A harvesting robot carries two lifts back to back in a closed column, 204 × 504 mm in plan and about 50 kg with its arms, and this part is the column's foot on the machine's deck. Measured from the column's middle, with x across and y along, the deck offers two flat rails with M6 slot nuts at x −132 and x 57, while the posts above have M6 end threads at (±89.5, ±239.5), (±91, 0) and (±56, ±152). Eleven cables and air lines rise at each end through a band 55 mm wide and 18 mm deep, centred near y ±230; the place is damp, and 48 are needed a year.

The foot has to join ten post threads to two rails, one of which lies outside the column's outline. A flat plate does this: 204 × 504 mm with 25 mm corners, and a tongue 150 mm wide that reaches out to x −145.

It is laser-cut from 7.94 mm aluminium 6061-T6 and anodised against the damp. With 500 N on the column's middle, the plate bends by 500 × 132 × 57 / 189 = 19,900 N mm. Across 460 mm of width that is about 4 MPa, so strength doesn't set the thickness.

The screws do. Their heads must be flush underneath, where the plate lies on the rails. The countersinks are 3.4 mm deep and leave 4.5 mm of straight hole; a 4.76 mm plate would leave 1.3 mm.

Four plain 6.6 mm holes at y ±60 take the screws into the rails. A 76 × 22 mm slot at either end passes the lines, with 11 mm of plate outside it.

The part in CadQuery (millimetres):

```python
"""Column base."""

import cadquery as cq

SIDES = (-1, 1)
SLAB = 7.94
CLEAR = {1.6: 1.8, 2: 2.4, 2.5: 3, 3: 3.4, 4: 4.5, 5: 5.5, 6: 6.6, 8: 9}
PROFILE = 30
DECK_X = 452
POST_X, OUTER_RAIL_X = 218, DECK_X - PROFILE / 2
INNER_RAIL_X = POST_X + PROFILE
COLUMN_X = 380
COLUMN_W = 204
COLUMN_L = 504
COLUMN_R = 25
CORNER_PORT = 12.5
MIDDLE_PORT = 11
BASE_BOLT_Y = 60
LINE_HOLE, LINE_SLOT = (0, 22), (76, 22)  # where a lift's lines come up through the base
SPINE_PORT = (56, 100)

SUNK_HEADS = {4: (8.96, 2.48, 2.5), 5: (11.2, 3.1, 3), 6: (13.44, 3.72, 4)}
COLUMN_PORTS = [(a * (COLUMN_W / 2 - CORNER_PORT), b * (COLUMN_L / 2 - CORNER_PORT)) for a in SIDES for b in SIDES]
COLUMN_PORTS += [(a * (COLUMN_W / 2 - MIDDLE_PORT), 0) for a in SIDES]
COLUMN_PORTS += [(a * SPINE_PORT[0], b * (COLUMN_L / 2 - SPINE_PORT[1])) for a in SIDES for b in SIDES]
BASE_BOLTS = [(x - COLUMN_X, side * BASE_BOLT_Y) for x in (INNER_RAIL_X, OUTER_RAIL_X) for side in SIDES]


def make_column_base():
    """Its origin lies under the column's middle; the tongue at -x reaches the inner deck rail."""
    tongue = (
        cq.Workplane("XY")
        .center(INNER_RAIL_X - COLUMN_X + 27, 0)
        .rect(80, 2 * BASE_BOLT_Y + 30)
        .extrude(SLAB)
        .edges("|Z")
        .fillet(8)
    )
    return (
        cq.Workplane("XY")
        .rect(COLUMN_W, COLUMN_L)
        .extrude(SLAB)
        .edges("|Z")
        .fillet(COLUMN_R)
        .union(tongue)
        .faces(">Z")
        .workplane(origin=(0, 0, 0))
        .pushPoints(BASE_BOLTS)
        .hole(CLEAR[6])
        .faces(">Z")
        .workplane(origin=(0, 0, 0))
        .pushPoints([(end * LINE_HOLE[0], end * (LINE_HOLE[1] - COLUMN_L / 2)) for end in SIDES])
        .slot2D(*LINE_SLOT)
        .cutThruAll()
        .faces("<Z")
        .workplane(origin=(0, 0, 0))
        .pushPoints(COLUMN_PORTS)
        .cskHole(CLEAR[6], SUNK_HEADS[6][0], 90)
    )


result = make_column_base()
```
